In sweat and rain, bare aluminium corrodes where it touches carbon fibre. In this prosthetic foot an aluminium adapter is bolted onto a carbon leaf spring; keep the two apart.

- Datum: on the adapter's flat face, s runs along the foot's middle from the leg's axis, rearward positive.
- The metal face reaches from s = −26 to s = 30. It is about 22 mm wide at its rounded front, 33.5 mm at s = −15 and 37 mm at s = 4. A screw bore along the leg's axis opens in it at s = 0, 14 mm across and 20 mm long. The spring is 41 mm wide.
- From s = −20 forward the metal curves away at 50 mm radius, and the spring rolls onto it at each step.
- M6 bolts pass at s = 0, ±11.5 mm across, and at s = 25 on the centre line. Two 4 mm dowels, already fitted, pass at s = 12, ±11.5 mm.
- The bolts press the joint together with 25 kN in all, and must keep that load for years at up to 60 °C.
- 0.3 mm is available between metal and spring.
- Quantity: 3,000 a year.

The layer must insulate without costing bolt load. A thick or soft one would creep, so I use 0.25 mm of PET film. The bolts press it only where the metal is flat and not bored, with about 25,000 N / 1,240 mm² = 20 MPa on average.

Its outline runs from s = −27.5 to 31.5, at least 1 mm outside the metal's edge all round, with rounded corners, and is 39.8 mm across at its widest, still within the spring's 41 mm. It runs on under the curved front, because the spring would touch the metal there when it bends.

The film has to follow the metal's bulging sides. One that is 30.3 mm wide at s = −15, under 33.5 mm of metal, leaves 1.6 mm of aluminium on each side facing the carbon across an open 0.25 mm slot. Sweat can fill that slot, and the steel bolts and dowels link the two electrically, so the aluminium can corrode there. This film is 35.7 mm wide at s = −15, and covers the metal with 1.1 mm to spare on each side.

Bolt holes are 6.6 mm. Dowel holes are 4.4 mm, loose enough for the film to drop over the fitted dowels; it has no locating to do. Outline and holes are all cut in one stroke of a steel-rule die, a cheap tool that also keeps the holes in place relative to the edge.

CAD program (CadQuery, mm):

```python
"""Insulating film."""

import cadquery as cq

FRONT_BOLTS, REAR_BOLT, DOWELS_AT, ROW_Y = 0, 25, 12, 11.5
BOLT_HOLE = 6.6
DOWEL_CLEAR = 4.4
# Corners of one side as (along, across, radius): the outline stands at least 1 mm outside the metal's edge
FILM_T, FILM_SIDE = 0.25, [(-27.5, 14.1, 10), (1, 22.7, 50), (31.5, 11.1, 10)]
BOLTS = [(FRONT_BOLTS, -ROW_Y), (FRONT_BOLTS, ROW_Y), (REAR_BOLT, 0)]
DOWELS = [(DOWELS_AT, -ROW_Y), (DOWELS_AT, ROW_Y)]


def clamp_holes(plane, dowel_hole, depth):
    bolts = cq.Workplane(plane).pushPoints(BOLTS).circle(BOLT_HOLE / 2).extrude(depth)
    dowels = cq.Workplane(plane).pushPoints(DOWELS).circle(dowel_hole / 2).extrude(depth)
    return bolts.union(dowels)


def corners(side):
    """Both sides of a symmetric outline, once round."""
    return [(x, -y, radius) for x, y, radius in side] + side[::-1]


side = FILM_SIDE
thickness = FILM_T

part = (
    cq.Workplane("XY")
    .polyline([corner[:2] for corner in corners(side)])
    .close()
    .extrude(thickness)
)
for x, y, radius in corners(side):
    part = (
        part.edges("|Z")
        .edges(cq.selectors.NearestToPointSelector((x, y, thickness / 2)))
        .fillet(radius)
    )

result = part.cut(clamp_holes("XY", DOWEL_CLEAR, thickness))
```
